- Job: the fixed end stop for the base axis of an industrial robot arm, hit from either side if the control fails.
- Datum: the vertical turning axis, and the top of a ledge on the iron base.
- Ledge: a radial slot 24 mm wide and 8.5 deep runs from radius 134 out to the open front. Two M16 threads lie 160 mm out from the axis along the slot, 34 mm to each side of it.
- Pads: one bought polyurethane pad per side, 50 × 36 × 20 mm, centred at radius 170 and 58 mm up. Each has two M4 screws, 25 mm apart along the radius.
- Moving stop: 22 mm thick at radius 170. Its sides close by 6° each toward the axis and by 1.5° downward. Its lower end passes 40 mm above the ledge, and its foot 80 mm above.
- Load: 130 kN sideways at the pad's centre, rarely.
- Coolant mist. 1,500 a year.

The blow acts 58 mm above the ledge, so it both shears and tips the block. I split the two. A tenon 23.9 mm wide and 8 high fills the slot and takes the shear. Two M16 screws hold the moment: the block tips about its edge, 86 mm from the far screw, which pulls with 130 × 58 / 86 = 88 kN. Screws of class 12.9 keep a margin over that.

The foot is 37 mm thick and the block stands 77 mm above the ledge, which leaves 3 mm under each part that passes over. The stem is a wedge of 6° a side, like the moving stop, so the two faces lie parallel once the pad is squeezed by about 5 mm, and the whole pad works. At the stem's root the blow gives 130 kN × 21 mm / 4,260 mm³ = 640 MPa, far beyond mild steel. Hence 42CrMo4, cast to the tee shape and tempered, then milled on the sole, drilled and tapped.

The part in CadQuery (millimetres):

```python
"""J1 stop block."""

import math
import cadquery as cq

PITCH = {4: 0.7}
TAP_DRILL = {4: 3.3}
CLEARANCE = {16: 18}
LEAD_IN = 0.5
STOCK = 3
DRAFT = 1.5

J1_STOP_R = 170
J1_STOP_UP = 200
BUFFER_HOLES = [(12.5, 0), (-12.5, 0)]
TEE_FROM, TEE_TO, TEE_WIDE, TEE_SPOTS, WEDGE = 134, 206, 104, [(160, 34), (160, -34)], 6
TENON_FROM, TENON_WIDE, TENON_HIGH, TENON_PLAY = 144, 24, 8, 0.1
STOP_THICK, STOP_FOOT, STOP_HIGH, LEDGE_UP, LEDGE_OUT = 22, 37, 77, 142, 198
J1_STOP_D, J1_STOP_GRIP, J1_STOP_SINK = 16, 20, 26
BUFFER_D, BUFFER_LENGTH, BUFFER_GRIP = 4, 8, 3


def tee(thick, foot, high):
    """A stop's casting; its stem is so thick at the middle of its root."""
    near, far = [(x, thick / 2 + (x - J1_STOP_R) * math.tan(math.radians(WEDGE))) for x in (TEE_FROM + 4.5, TEE_TO - 4.5)]
    base = cq.Sketch().rect(TEE_TO - TEE_FROM, TEE_WIDE).vertices().fillet(8)
    stem = (
        cq.Sketch()
        .polygon([near, (near[0], -near[1]), (far[0], -far[1]), far, near])
        .vertices()
        .fillet(4.5)
    )
    casting = (
        cq.Workplane("XY", origin=((TEE_FROM + TEE_TO) / 2, 0, -TENON_HIGH - STOCK))
        .placeSketch(base)
        .extrude(foot + TENON_HIGH + STOCK, taper=DRAFT)
        .union(cq.Workplane("XY", origin=(0, 0, foot)).placeSketch(stem).extrude(high - foot, taper=DRAFT))
    )
    root = cq.selectors.BoxSelector(
        (TEE_FROM + 3, -thick, foot - 1), (TEE_TO - 3, thick, foot + 1), boundingbox=True
    )
    return casting.edges(root).fillet(3).faces(">Z").edges().fillet(2)


def tenon():
    return (
        cq.Workplane("XY", origin=((TENON_FROM + LEDGE_OUT) / 2, 0, -TENON_HIGH))
        .box(LEDGE_OUT - TENON_FROM, TENON_WIDE - TENON_PLAY, TENON_HIGH, centered=(True, True, False))
        .edges("|Z")
        .fillet(2)
        .faces("<Z")
        .edges()
        .chamfer(LEAD_IN)
    )


def tapped_hole(d, length, grip):
    """A blind threaded hole with the drill's point."""
    major, minor = d / 2, TAP_DRILL[d] / 2
    thread = math.ceil(length - grip + 1.5 * PITCH[d])
    drilled = math.ceil(thread + 2.5 * PITCH[d])
    point = 0.6 * minor
    return (
        cq.Workplane("XZ")
        .polyline([(0, 0), (major, 0), (major, -thread), (minor, -thread), (minor, -drilled), (0, -drilled - point)])
        .close()
        .revolve(360, (0, 0, 0), (0, 1, 0))
        .val()
    )


# Mills the tee's sole, and leaves the tenon standing.
waste = cq.Workplane("XY", origin=((TEE_FROM + TEE_TO) / 2, 0, 0)).box(
    100, 130, 2 * (TENON_HIGH + 2 * STOCK)
).intersect(
    cq.Workplane("XY", origin=((TEE_FROM + TEE_TO) / 2, 0, -50)).box(200, 200, 50, centered=(True, True, False))
)
block = tee(STOP_THICK, STOP_FOOT, STOP_HIGH).cut(waste).union(tenon())

# Clearance holes, with a counterbore for each head
block = (
    block.copyWorkplane(cq.Workplane("XY", origin=(0, 0, STOP_FOOT)))
    .pushPoints(TEE_SPOTS)
    .cboreHole(CLEARANCE[J1_STOP_D], J1_STOP_SINK, STOP_FOOT - J1_STOP_GRIP)
)

# Threaded holes for the buffers, square to the stem's drafted faces
buffer_hole = tapped_hole(BUFFER_D, BUFFER_LENGTH, BUFFER_GRIP)
for side in (-1, 1):
    face = (
        cq.Location((J1_STOP_R, side * STOP_THICK / 2, STOP_FOOT))
        * cq.Location((0, 0, 0), (0, 0, 1), 90 + side * (90 + WEDGE))
        * cq.Location((0, 0, 0), (1, 0, 0), 90 - DRAFT)
        * cq.Location((0, J1_STOP_UP - LEDGE_UP - STOP_FOOT, 0))
    )
    for x, y in BUFFER_HOLES:
        block = block.cut(cq.Workplane(obj=buffer_hole.moved(face * cq.Location((x, y, 0)))))

result = block
```
